A sealed battery needs a terminal blade that carries current from its post to a push-on receptacle. Datum: the post's axis, with z = 0 on the post's shoulder; x points away from the battery's middle.

- Post: shoulder 6 mm across, with a spigot 4.4 mm in diameter and 1.5 mm high. The joint is soldered.
- Well: 13.5 mm square round the post, filled with epoxy to z = 3.2. A bead of stiff epoxy can back the part up to z = 6.
- The battery's top face is at z = 3.5. The terminal itself may not stand above z = 10.5.
- Receptacle: for blades 6.3 x 0.8 to IEC 61210, with an insulated body 6.5 mm thick. It comes from the battery's middle, along +x, and is pushed or pulled with up to 80 N.
- Lasting current 12 A, indoors.
- One million a year.

The blade standard fixes 0.8 mm of thickness, so the whole tab is one strip of brass C260, stamped in a progressive die and tin plated for solder and contact.

The foot has a 4.6 mm hole that drops over the spigot. A leg 7.7 mm wide lifts the blade's top to z = 8.5. That leaves 4.2 mm below the blade and 1.35 mm under the receptacle's body. Going higher would only lengthen the lever. From the bead's top to the blade's middle it is 2.1 mm, so 80 N gives 80 x 2.1 / (7.7 x 0.8²/6) = 205 MPa, against about 250 MPa at yield. The bead is essential.

The blade is 6.35 mm wide and 8.2 mm long to the shoulders that stop the receptacle. A hole of 2.6 x 1.7 mm takes its dimple; beside it 3.7 mm² carries 12 A at 3.2 A/mm². The tip is chamfered 1 mm at the corners and bevelled on both faces. The bends have an inner radius of 1 mm.

CAD program (CadQuery, mm):

```python
"""Tab."""

import cadquery as cq

SHOULDER_Z = 91.5
BLADE_W, BLADE_L, TAB_T = 6.35, 8.2, 0.8
TAB_W, SHOULDER_R, TAB_BEND_R = 7.7, 0.4, 1
TIP_CHAMFER, TIP_BEVEL = 1, 0.2
DETENT_L, DETENT_W, DETENT_R, DETENT_FROM_TIP = 2.6, 1.7, 0.3, 4.7
NICK_W, NICK_DEPTH, NICK_FROM_TIP = 1, 0.3, 7.1
TIP_X, LEG_X = -15.3, -5.9  # from the post's axis
TAB_TOP = 100  # leaves 4.2 under the blade for an insulated receptacle
TAB_H = TAB_TOP - SHOULDER_Z
FOOT_X, FOOT_HOLE = 4.5, 4.6


def make_tab_strip(width):
    """Foot on the post's shoulder (z = 0), leg, and blade pointing inward, with a lead-in coined on both faces."""
    outer_r = TAB_BEND_R + TAB_T
    under, inside = TAB_H - TAB_T, LEG_X + TAB_T
    return (
        cq.Workplane("XZ")
        .moveTo(FOOT_X, 0)
        .lineTo(LEG_X + outer_r, 0)
        .tangentArcPoint((LEG_X, outer_r), relative=False)
        .lineTo(LEG_X, under - TAB_BEND_R)
        .tangentArcPoint((LEG_X - TAB_BEND_R, under), relative=False)
        .lineTo(TIP_X + TIP_CHAMFER, under)
        .lineTo(TIP_X, under + TIP_BEVEL)
        .lineTo(TIP_X, TAB_H - TIP_BEVEL)
        .lineTo(TIP_X + TIP_CHAMFER, TAB_H)
        .lineTo(inside - outer_r, TAB_H)
        .tangentArcPoint((inside, TAB_H - outer_r), relative=False)
        .lineTo(inside, TAB_T + TAB_BEND_R)
        .tangentArcPoint((inside + TAB_BEND_R, TAB_T), relative=False)
        .lineTo(FOOT_X, TAB_T)
        .close()
        .extrude(width / 2, both=True)
    )


shoulder_x = TIP_X + BLADE_L
plan = (
    cq.Workplane("XY")
    .polyline([
        (TIP_X, -BLADE_W / 2),
        (shoulder_x, -BLADE_W / 2),
        (shoulder_x, -TAB_W / 2),
        (FOOT_X, -TAB_W / 2),
        (FOOT_X, TAB_W / 2),
        (shoulder_x, TAB_W / 2),
        (shoulder_x, BLADE_W / 2),
        (TIP_X, BLADE_W / 2),
    ])
    .close()
    .extrude(TAB_H)
)
plan = (
    plan.edges("|Z")
    .edges(cq.selectors.BoxSelector(
        (shoulder_x - 0.1, -BLADE_W / 2 - 0.1, 0),
        (shoulder_x + 0.1, BLADE_W / 2 + 0.1, TAB_H),
    ))
    .fillet(SHOULDER_R)
)
plan = plan.edges("|Z").edges("<X").chamfer(TIP_CHAMFER)

detent = (
    cq.Workplane("XY", origin=(TIP_X + DETENT_FROM_TIP, 0, 0))
    .rect(DETENT_L, DETENT_W)
    .extrude(TAB_H)
    .edges("|Z")
    .fillet(DETENT_R)
)
nick = (
    cq.Workplane("XY", origin=(TIP_X + NICK_FROM_TIP, -BLADE_W / 2, 0))
    .polyline([(-NICK_W / 2, 0), (NICK_W / 2, 0), (0, NICK_DEPTH)])
    .close()
    .extrude(TAB_H)
)
foot_hole = cq.Workplane("XY").circle(FOOT_HOLE / 2).extrude(TAB_H)
plan = plan.cut(detent).cut(nick).cut(foot_hole)

result = make_tab_strip(TAB_W).intersect(plan)
```
